We need the piece that pulls a 68 kg motor outward to tighten its toothed belt. The motor hangs under a shelf by four M12 screws in slots, on a circle of 265 mm, so the two outer screws stand 187.4 mm apart. Your part lies on the shelf and takes both of them along.

Measured from the line through those two screws, a lug stands on the shelf with its inner face 50.3 mm further out. An M8 × 70 screw passes through the lug, which is 12 mm thick, midway between the M12 screws and 7.5 mm above the shelf. Its head bears on the lug's outer face.

The motor moves up to 12 mm either way. Allow for a pull of 2.5 kN. It's dry inside the cabinet. 120 a year.

The bar is a beam: the M12 screws hold its ends, and the M8 screw pulls at the middle. Bending is 2,500 N × 187.4 mm / 4 = 117 N m.

Bright flat bar of 30 by 15 mm in S235, sawn to 227 mm, needs only drilling and tapping. The height of 15 mm puts the M8 thread at half height, on the screw's axis. That thread runs right through and leaves 7 mm of the height, so the section there gives 7 × 30² / 6 = 1,050 mm³ and a stress of 111 MPa. A bar 20 mm wide would reach 251 MPa, above yield.

The 30 mm width also lets the M8 screw engage over 22 mm in mid-travel, and over 10 mm with the motor fully in. The M12 holes are 13.5 mm, so both screws drop through the bar without fitting. It is blackened against rust.

CAD program (build123d, mm):

```python
"""Tension bar. Lies under the two outer motor screws; the tension screw draws it outward."""

from collections import namedtuple
from math import radians, sqrt, tan
from build123d import *

COARSE = {3: 0.5, 4: 0.7, 5: 0.8, 6: 1, 8: 1.25, 10: 1.5, 12: 1.75, 16: 2, 20: 2.5}
MOTOR_CIRCLE = 265
TENSION_BAR_X = MOTOR_CIRCLE / sqrt(8)
TENSION_BAR = (30, 15)
UP = (0, 0, 1)
DOWN = (0, 0, -1)
IN = (-1, 0, 0)
CUT = Mode.SUBTRACT
STANDING = (Align.CENTER, Align.CENTER, Align.MIN)
Drilling = namedtuple("Drilling", "points direction d depth pitch counterbore fit", defaults=(None, None, False))


def way(place, direction):
    return tuple((place * Pos(*direction)).position - place.position)


def aim(point, direction):
    """A place whose z axis points that way; its x axis points up if z lies level."""
    return Plane(point, x_dir=UP if abs(direction[2]) < 1e-9 else None, z_dir=direction).location


def outline(corners, plane=Plane.XY):
    """A sketch through corners (u, v) or (u, v, radius)."""
    clockwise = sum((b[0] - a[0]) * (b[1] + a[1]) for a, b in zip(corners, corners[1:] + corners[:1])) > 0
    with BuildSketch(plane) as sketch:
        Polygon(*[c[:2] for c in corners[::-1 if clockwise else 1]], align=None)
        for u, v, radius in (c for c in corners if len(c) == 3):
            fillet(sketch.vertices().sort_by_distance((u, v, 0))[0], radius)
    return sketch.sketch


def turned(corners, mode=Mode.ADD, at=Location(), arc=360):
    """Revolves corners (r, z) about the z axis of a place."""
    revolve(at * outline(corners, Plane.XZ), Axis(at.position, way(at, UP)), arc, mode=mode)


def pins(points, direction, d, length, mode=Mode.ADD):
    with Locations(*[aim(p, direction) for p in points]):
        Cylinder(d / 2, length, align=STANDING, mode=mode)


def holes(points, direction, d, depth):
    pins(points, direction, d, depth, CUT)


def tapped(points, direction, d, depth, pitch=None, counterbore=None):
    return Drilling(points, direction, d, depth, pitch or COARSE[d], counterbore)


def drill(table, pointed=False):
    for row in table:
        holes(row.points, row.direction, row.d, row.depth)
        if row.counterbore:
            holes(row.points, row.direction, *row.counterbore)
        for point in row.points if pointed else ():
            r = (row.d - (row.pitch or 0)) / 2
            turned([(0, row.depth), (r, row.depth), (0, row.depth + r * tan(radians(20)))], CUT, aim(point, row.direction))


def tension_bar_holes():
    width, height = TENSION_BAR
    return [Drilling([(0, s * TENSION_BAR_X, height) for s in (-1, 1)], DOWN, 13.5, height), tapped([(width / 2, 0, height / 2)], IN, 8, width + 5)]


width, height = TENSION_BAR
with BuildPart() as p:
    Box(width, 2 * TENSION_BAR_X + 40, height, align=STANDING)
    drill(tension_bar_holes())

result = p.part
```
